Where an actuator meets its lever, a pin passes through a printed fork 8 mm wide over its two 1.8 mm walls, and through a 3.6 mm aluminium tongue between them. All holes are 4.2 mm. The tongue swings on the pin with every stroke under 42 N, and at the closing stop the pin takes 120 N. It must not work its way out, must not pinch the plastic fork, and has to come out again for repairs. The yearly need is 150.

A headed clevis pin does this with no thread to loosen. It is turned from free-cutting steel, 4 mm thick, to run with 0.2 mm of play in the holes. At the stop, 120 N between walls whose middles are 6.2 mm apart bend it with 186 N mm, or 30 MPa.

The head, 8 mm across and 1.8 mm thick, bears on one face of the fork. A 2 mm cross hole for a split pin begins 8.3 mm below the head, so 0.3 mm of play is left over the 8 mm fork and nothing clamps the plastic. Another 3.2 mm of pin beyond the hole's centre leaves metal round it. The tip is chamfered by 0.4 mm to find its way through three holes.

The model, in CadQuery:

```python
"""Short pin."""

import cadquery as cq

PIN_D = 4
LEVER_W = 8
HEAD_D, HEAD_H, PIN_CHAMFER, CROSS_HOLE, PIN_TAIL = 8, 1.8, 0.4, 2, 3.2
SHORT_GRIP = LEVER_W
PIN_PLAY = 0.3


def cross_hole(grip):
    return grip + PIN_PLAY + CROSS_HOLE / 2


def pin_outline(grip):
    """Radius and height round a clevis pin, whose head bears on z = 0."""
    tip, c = -cross_hole(grip) - PIN_TAIL, PIN_CHAMFER
    return [(0, tip), (PIN_D / 2 - c, tip), (PIN_D / 2, tip + c), (PIN_D / 2, 0), (HEAD_D / 2, 0), (HEAD_D / 2, HEAD_H - c), (HEAD_D / 2 - c, HEAD_H), (0, HEAD_H)]


grip = SHORT_GRIP

pin = cq.Workplane("XZ").polyline(pin_outline(grip)).close().revolve(360, (0, 0), (0, 1))
cross = (
    cq.Workplane("YZ", origin=(0, 0, -cross_hole(grip)))
    .circle(CROSS_HOLE / 2)
    .extrude(PIN_D, both=True)
)

result = pin.cut(cross)
```
